This piece straps to the upper arm of a body-powered prosthetic arm, 40 a year, and hinges on two 12 mm bolts whose heads start 58.3 mm either side of the mid-plane, outside forearm ears that end at 48 mm. Bending the elbow 130 degrees must wind in a 1.4 mm cord, at up to 275 N, that comes from a guide 108 mm down the forearm and 34 mm off the mid-plane: about 12 mm in the first 35 degrees, over 30 mm in all, for no more than 3 N m. It also houses the cord's anchor, a 7 mm square pin drawn by a 15 mm coil spring, 58 mm long as fitted, under a 1.5 mm washer and a 17.3 mm cap 6.5 mm thick; the padded upper arm is 90 mm wide, straps are 50 mm, and nothing may reach 160 mm above the elbow.

The piece is a trough, two hinge arms and a winding cam in one. I print it in PETG on the edges of its rails, so the layers run along the arms that carry the pull.

The shell is 3 mm thick and 93 mm wide inside. The arms are 9.5 mm thick, 0.5 mm clear of the ears, with 12.5 mm holes drilled after printing.

At full bend 3 N m allows a lever of 3000 / 275 = 10.9 mm, so the cam's base gives 9.5 mm to the cord's centre. A nose raises the lever to about 19 mm at the start, for early travel. The groove's flanks lean outward because the cord arrives at a slant, and a 2 mm bridge keeps a slack cord in.

The spring lies in a 16.5 mm drilled bore beside the shell, with a 7.6 mm square channel ahead of it that stops the pin from turning. The cap's seat ends at 143 mm. The strap slots are 79 mm long.

The model, in build123d:

```python
"""Cuff. PETG, warmed in hot water and fitted to the upper arm.
The origin is on the elbow axis, in the mid-plane: x runs up the arm, y toward the far side arm, which has the cam, and z out of the trough's open side."""

import math
from build123d import *

SLIDE_PLAY = 0.3  # on each side of a printed slide
MAIN_CORD_D = 1.4
WALL = 3
CUFF_HALF, CUFF_DEPTH, CUFF_CORNER, CUFF_FROM, CUFF_TO = 49.5, 41, 41, 53, 143
ARM_IN, ARM_OUT, ARM_H, HUB_R = 48.5, 58, 21, 12
RAIL_TOP, RAIL_LOW, RAIL_END_R, RAIL_EDGE_R = 15, -3, 6, 2
ARM_LOW = {1: [(24, RAIL_LOW)], -1: [(24, -ARM_H / 2), (46, RAIL_LOW)]}  # lower and upper edge of the far and the near side arm
ARM_TOP = {1: [(38, 13), (24, 13)], -1: [(35, ARM_H / 2)]}
CAM_Y, CAM_R, CAM_NOSE, CAM_NOSE_R, CAM_FROM, CAM_TO = 52.5, 8.8, (12.5, 250), 6.3, 90, 280  # the nose's centre by radius and angle; the groove's ends in degrees
CAM_GROOVE_H, CAM_GROOVE_W, CAM_EYE_W = 4, 4.8, 6  # a bridge over the groove keeps the cord in it when it goes slack
CUFF_SLOT_FROM, CUFF_SLOT_TO, CUFF_SLOT_W, CUFF_SLOT_Z = 59, 138, 4, (9.5, 2)
ELBOW_HOLE_D = 12.5
TENSIONER_Y = 55
TENSIONER_Z = -13
TENSIONER_W = 7
TENSIONER_WASHER = (3.2, 15, 1.5)
COIL_L = 58
BARREL_BORE = 16.5
BARREL_R = 10.3
BARREL_NOSE_R = 7
CAP_SEAT_D = 17.5
CAP_L = 6.5
TENSIONER_HEAD = CUFF_TO - CAP_L
TENSIONER_SEAT = TENSIONER_HEAD - TENSIONER_WASHER[2]
COIL_FROM = TENSIONER_SEAT - COIL_L
TENSIONER = Pos(0, TENSIONER_Y, TENSIONER_Z) * Rot(0, 90, 0)  # on the cuff, with z up the arm
FAR = 150  # cutters reach this far past the work


def polar(r, angle):
    return r * math.cos(math.radians(angle)), r * math.sin(math.radians(angle))


def rod(a, b, d):
    return Solid.make_cylinder(d / 2, (Vector(b) - Vector(a)).length, Plane(a, z_dir=Vector(b) - Vector(a)))


def taper(r, centre, end_r):
    """A circle about the origin, a smaller one about centre, and the tangents between them."""
    centre = Vector(centre)
    left, right = (centre.normalized().rotate(Axis.Z, side * math.degrees(math.acos((r - end_r) / centre.length))) for side in (1, -1))
    with BuildSketch() as outline:
        Circle(r)
        with Locations(centre):
            Circle(end_r)
        Polygon(*(tuple(p)[:2] for p in (right * r, centre + right * end_r, centre + left * end_r, left * r)), align=None)
    return outline.sketch


def on_nose(r, angle):
    return tuple(a + b for a, b in zip(polar(*CAM_NOSE), polar(r, angle)))


def cam_groove():
    """Its flanks lean out, as the cord comes in at a slant."""
    side = CAM_NOSE[1] - math.degrees(math.acos((CAM_R - CAM_NOSE_R) / CAM_NOSE[0]))
    with BuildLine() as path:
        CenterArc((0, 0), CAM_R, CAM_FROM, side - CAM_FROM)
        Line(polar(CAM_R, side), on_nose(CAM_NOSE_R, side))
        CenterArc(polar(*CAM_NOSE), CAM_NOSE_R, side, CAM_TO - side)
        PolarLine(on_nose(CAM_NOSE_R, CAM_TO), 20, CAM_TO + 90)
    with BuildPart() as groove:
        with BuildSketch(Plane.XY.rotated((0, -CAM_FROM, 0))):
            with Locations((CAM_R, CAM_Y)):
                floor, top = MAIN_CORD_D / 2 + 0.1, CAM_GROOVE_W / 2
                Polygon((0, -floor), (CAM_GROOVE_H, -top), (CAM_GROOVE_H, top), (0, floor), align=None)
        sweep(path=Plane.XZ.offset(-CAM_Y) * path.wire())
    return groove.part


with BuildPart() as cuff:
    with BuildSketch(Plane.YZ.offset(CUFF_FROM)):
        with Locations((0, -CUFF_DEPTH)):
            RectangleRounded(2 * CUFF_HALF, FAR, CUFF_CORNER, align=(Align.CENTER, Align.MIN))
        with Locations((0, RAIL_TOP)):
            Rectangle(FAR, FAR, align=(Align.CENTER, Align.MIN), mode=Mode.SUBTRACT)
    extrude(amount=CUFF_TO - CUFF_FROM)
    fillet(cuff.edges().filter_by(Axis.Y).group_by(Axis.Z)[-1].group_by(Axis.X)[-1], RAIL_END_R)
    for side in (1, -1):
        # side arm and strap rail in one
        with BuildPart():
            with BuildSketch(Plane.XZ.offset(-side * ARM_IN)) as outline:
                Polygon((0, -ARM_H / 2), *ARM_LOW[side], (CUFF_TO, RAIL_LOW), (CUFF_TO, RAIL_TOP),
                        (CUFF_FROM, RAIL_TOP), *ARM_TOP[side], (0, ARM_H / 2), align=None)
                fillet(outline.vertices().group_by(Axis.X)[-1], RAIL_END_R)
                Circle(HUB_R)
                if side > 0:
                    rim = CAM_NOSE_R + HUB_R - CAM_R
                    add(taper(HUB_R, polar(*CAM_NOSE), rim))
                    Polygon((0, 0), on_nose(rim, 305), ARM_LOW[side][0], ARM_TOP[side][-1], (0, HUB_R), align=None)
            rail = extrude(amount=-side * (ARM_OUT - ARM_IN))
            fillet(rail.faces().sort_by(Axis.Y)[-1 if side > 0 else 0].edges(), RAIL_EDGE_R)
    with BuildSketch(Plane.XZ.offset(-ARM_IN)):
        with Locations(polar(*CAM_NOSE)):
            RectangleRounded(CAM_EYE_W, CAM_NOSE_R + CAM_GROOVE_H + 2, 2, align=(Align.CENTER, Align.MAX))
    extrude(amount=ARM_IN + 1 - ARM_OUT)
    # the tensioner's barrel, and the web that ties it to the rail
    with BuildSketch(Plane.XY.offset(TENSIONER_Z)):
        with Locations((0, TENSIONER_Y)):
            Polygon((CUFF_FROM, 0), (CUFF_TO, 0), (CUFF_TO, BARREL_R), (COIL_FROM - 3, BARREL_R), (CUFF_FROM, BARREL_NOSE_R), align=None)
    revolve(axis=Axis((0, TENSIONER_Y, TENSIONER_Z), (1, 0, 0)))
    with Locations((CUFF_FROM, ARM_OUT, TENSIONER_Z - 2)):
        Box(CUFF_TO - CUFF_FROM, 20, 2 + RAIL_LOW + RAIL_END_R - TENSIONER_Z, align=(Align.MIN, Align.MAX, Align.MIN))
    with BuildSketch(Plane.YZ.offset(CUFF_FROM)):  # the hollow for the upper arm
        with Locations((0, WALL - CUFF_DEPTH)):
            RectangleRounded(2 * (CUFF_HALF - WALL), FAR, CUFF_CORNER - WALL, align=(Align.CENTER, Align.MIN))
    extrude(amount=CUFF_TO - CUFF_FROM, mode=Mode.SUBTRACT)
    with Locations(TENSIONER * Pos(0, 0, COIL_FROM)):
        channel = TENSIONER_W + 2 * SLIDE_PLAY
        Box(channel, channel, COIL_FROM - CUFF_FROM, align=(Align.CENTER, Align.CENTER, Align.MAX), mode=Mode.SUBTRACT)
    with Locations(TENSIONER * Pos(0, 0, CUFF_TO)):
        CounterBoreHole(BARREL_BORE / 2, CAP_SEAT_D / 2, CAP_L, CUFF_TO - COIL_FROM)
    for side, levels in ((1, CUFF_SLOT_Z[:1]), (-1, CUFF_SLOT_Z)):
        with BuildSketch(Plane.XZ):
            with Locations(*(((CUFF_SLOT_FROM + CUFF_SLOT_TO) / 2, z) for z in levels)):
                SlotOverall(CUFF_SLOT_TO - CUFF_SLOT_FROM, CUFF_SLOT_W)
        extrude(amount=-side * FAR, mode=Mode.SUBTRACT)
    add(cam_groove(), mode=Mode.SUBTRACT)
    add(rod((0, -FAR, 0), (0, FAR, 0), ELBOW_HOLE_D), mode=Mode.SUBTRACT)

result = cuff.part
```
